Design the outer side wall of a low driverless hospital vehicle. Origin: on the floor, mid-length, on the centreline.

- It meets the edge of the top deck flush at 220 high: 840 × 550, corner radius 100. It must end 30 above the floor.
- Wheels: 140 in diameter, axle 70 high at mid-length, moving 10 up and down, outer faces at y = ±271. They are changed with the wall in place.
- Front: a bumper up to 62 high, which gives way by 20, begins at x = 344, and its ends run on inside the wall to x = 320, at y = ±267. Above it a scanner, on an axis at x = 349, sweeps a half circle at about 80 high.
- Lighting inside: a 560 × 14 bar on each side, 196 high, and a lamp behind each corner, 186 high. Glued lenses close the openings for both.
- Each end has a recessed tray for buttons, 212 × 62 inside, centred 176 high.
- The frame holds it at four M6 threads, 36 high, at x = ±190 and y = ±256.
- 300 N may press on its top edge.
- It is wiped down daily and lifts off upward. 200 a year.

All four corners share one radius and the wall is straight from top to bottom, so it can be a single strip. I cut every opening by laser in a flat blank 2.6 m long, of 1.5 mm DC01, roll the four corners and weld the ends at the middle of the rear. The lamp windows and the front cut-away reach into the bends, which would kink there, so their waste stays in on small bridges until the corners are rolled. The button opening takes 58 mm out of that 190 mm seam, which leaves less weld to dress. Four angled tabs, which are separate parts, are welded inside it to meet the frame's threads. Powder coating gives a surface that can be wiped.

The wheel arches are 164 wide with their crown at 154. A wheel at full bump reaches 150, 4 under the crown, and it comes out sideways with about 12 mm to spare ahead and behind.

The front is cut away below 100 from x = 342. That edge has a 30 mm radius at its top and stays behind the scanner's axis up to 89 high, so the scanner sees its half circle. The bumper's ends slide back inside the wall with 4 mm to spare.

Nine slots of 40 × 8 a side let the light out and keep 20 mm bridges between them. The button openings are 208 × 58, so each tray laps 2 mm behind the edge for welding.

CAD program (CadQuery, mm):

```python
"""Shell."""

import math
import cadquery as cq

LENGTH = 840
WIDTH = 550
CORNER_R = 100
CORNER_X, CORNER_Y = LENGTH / 2 - CORNER_R, WIDTH / 2 - CORNER_R
SKIRT_Z, RIM_Z = 30, 220
SHELL_T = 1.5
SEAM = 0.4
ARCH_R, ARCH_Z = 82, 72
NOTCH_X, NOTCH_Z, NOTCH_R = 342, 100, 30  # the shell is cut away here for the bumper and the scanner's slot
STRIP_Z = 196
STRIP_H = 20
WINDOW_FROM, WINDOW_NOSE, WINDOW_TO, WINDOW_LOW = 12, 16, 62, 155  # degrees round the corner, and the lowest point
LIGHT_SLOTS = 9
LIGHT_PITCH = 60
LIGHT_SLOT = (40, 8)
WELL_Z = 176
WELL_W = 212
WELL_H = 62


def skin_band(thickness):
    """The body's outline as one band of sheet, with its seam in the middle of the rear face."""
    height = RIM_Z - SKIRT_Z
    seam = cq.Workplane("XY").box(4 * thickness, SEAM, 3 * height).translate((-LENGTH / 2, 0, 0))
    return (
        cq.Workplane("XY")
        .box(LENGTH, WIDTH, height, centered=(True, True, False))
        .edges("|Z")
        .fillet(CORNER_R)
        .faces("|Z")
        .shell(-thickness)
        .cut(seam)
        .translate((0, 0, SKIRT_Z))
    )


def corner_windows():
    """The four lamp windows, each cut square to the curved skin."""
    top, low, square_on = STRIP_Z + STRIP_H / 2, STRIP_Z - STRIP_H / 2, (WINDOW_FROM + WINDOW_TO) / 2
    outward = cq.Vector(math.sin(math.radians(square_on)), -math.cos(math.radians(square_on)), 0)
    outlines = []
    for reach in (CORNER_R - 20, CORNER_R + 5):
        tip, nose, end = (reach * math.tan(math.radians(a - square_on)) for a in (WINDOW_FROM, WINDOW_NOSE, WINDOW_TO))
        plane = cq.Plane(
            origin=cq.Vector(CORNER_X, -CORNER_Y, 0) + outward * reach,
            xDir=cq.Vector(-outward.y, outward.x, 0),
            normal=outward,
        )
        outlines.append(
            cq.Workplane(plane)
            .moveTo(nose, top)
            .lineTo(end, top)
            .lineTo(end, WINDOW_LOW)
            .lineTo(nose, low)
            .threePointArc((tip, STRIP_Z), (nose, top))
            .close()
            .val()
        )
    window = cq.Workplane(obj=cq.Solid.makeLoft(outlines, True))
    return window.mirror("XZ", union=True).mirror("YZ", union=True)


# wheel arches
arches = (
    cq.Workplane("XZ")
    .moveTo(-ARCH_R, 0)
    .lineTo(-ARCH_R, ARCH_Z)
    .threePointArc((0, ARCH_Z + ARCH_R), (ARCH_R, ARCH_Z))
    .lineTo(ARCH_R, 0)
    .close()
    .extrude(WIDTH, both=True)
)

notch = (
    cq.Workplane("XY")
    .box(LENGTH / 2, 2 * WIDTH, 2 * NOTCH_Z, centered=(False, True, True))
    .edges("|Y")
    .fillet(NOTCH_R)
    .translate((NOTCH_X, 0, 0))
)

# the light bars shine through these
light_slots = (
    cq.Workplane("XZ", origin=(0, 0, STRIP_Z))
    .rarray(LIGHT_PITCH, 1, LIGHT_SLOTS, 1)
    .slot2D(*LIGHT_SLOT)
    .extrude(WIDTH, both=True)
)

# mouths of the button wells
wells = (
    cq.Workplane("XY")
    .box(2 * LENGTH, WELL_W - 4, WELL_H - 4)
    .edges("|X")
    .fillet(8)
    .translate((0, 0, WELL_Z))
)

result = (
    skin_band(SHELL_T)
    .cut(arches)
    .cut(notch)
    .cut(light_slots)
    .cut(wells)
    .cut(corner_windows())
)
```
